A hand-turned M5 screw clamps a drone's wing joiner to the floor of the thin sleeve that it slides in, and this part holds the screw's thread. The sleeve is 34 mm in diameter with a 0.8 mm wall and has a 5.5 mm hole in its top. Measured up from the sleeve's axis, the joiner's top lies at 15.8 mm, and the screw's seat has to be at 25 mm so that the wings' own screws fit here too. Tightening by hand pushes the part off the sleeve with roughly 500 N. The thread is used every time the wings' joiner is taken out, between −20 and 60 °C. One goes into each aircraft, 40 a year.

A 0.8 mm wall can't hold a thread, so the thread has to sit in something that spreads its pull over the sleeve.

A printed nylon saddle wraps about 140° of the tube over a length of 24 mm. That gives some 1,000 mm² of bond, so 500 N pulls on the glue with 0.5 MPa. The saddle is about 2 mm thick, and its bore leaves 0.1 mm for the adhesive.

Nylon threads would wear with repeated use, so a round boss, 13 mm across, takes a brass M5 insert 6 mm long in a 6 mm hole. About 3.5 mm of nylon surrounds it, and the shear round it is 500 / (π × 6 × 6) = 4.4 MPa. The boss ends 25 mm above the axis, at the height of the screw's seat. Below the insert a 5.5 mm hole lets the screw through to the joiner.

The part in CadQuery (millimetres):

```python
"""Main sleeve saddle."""

import cadquery as cq

GLUE = 0.1
MAIN_AT = (102, 13.3)
MAIN_SLEEVE = (34, 0.8)
CENTRE_BOSS = (24, 6.5)
CLAMP_D = 5

CLAMP_SEAT = 38.3
size = MAIN_SLEEVE
top = CLAMP_SEAT - MAIN_AT[1]
d = CLAMP_D

r, length = size[0] / 2, CENTRE_BOSS[0]

boss = cq.Workplane("XY").circle(d + 1.5).extrude(top)
below = (
    cq.Workplane("XY", origin=(0, 0, -2 * r))
    .box(2 * length, 4 * r, 2 * r + r / 3, centered=(True, True, False))
)
sleeve = cq.Workplane("YZ").circle(r + GLUE).extrude(length, both=True)

saddle = (
    cq.Workplane("YZ")
    .circle(r + 2)
    .extrude(length / 2, both=True)
    .union(boss)
    .cut(below)
    .cut(sleeve)
    .faces(">Z")
    .workplane(origin=(0, 0, top))
    .cboreHole(d + 0.5, d + 1, top - r - 1.5)  # for the insert
)

result = saddle
```
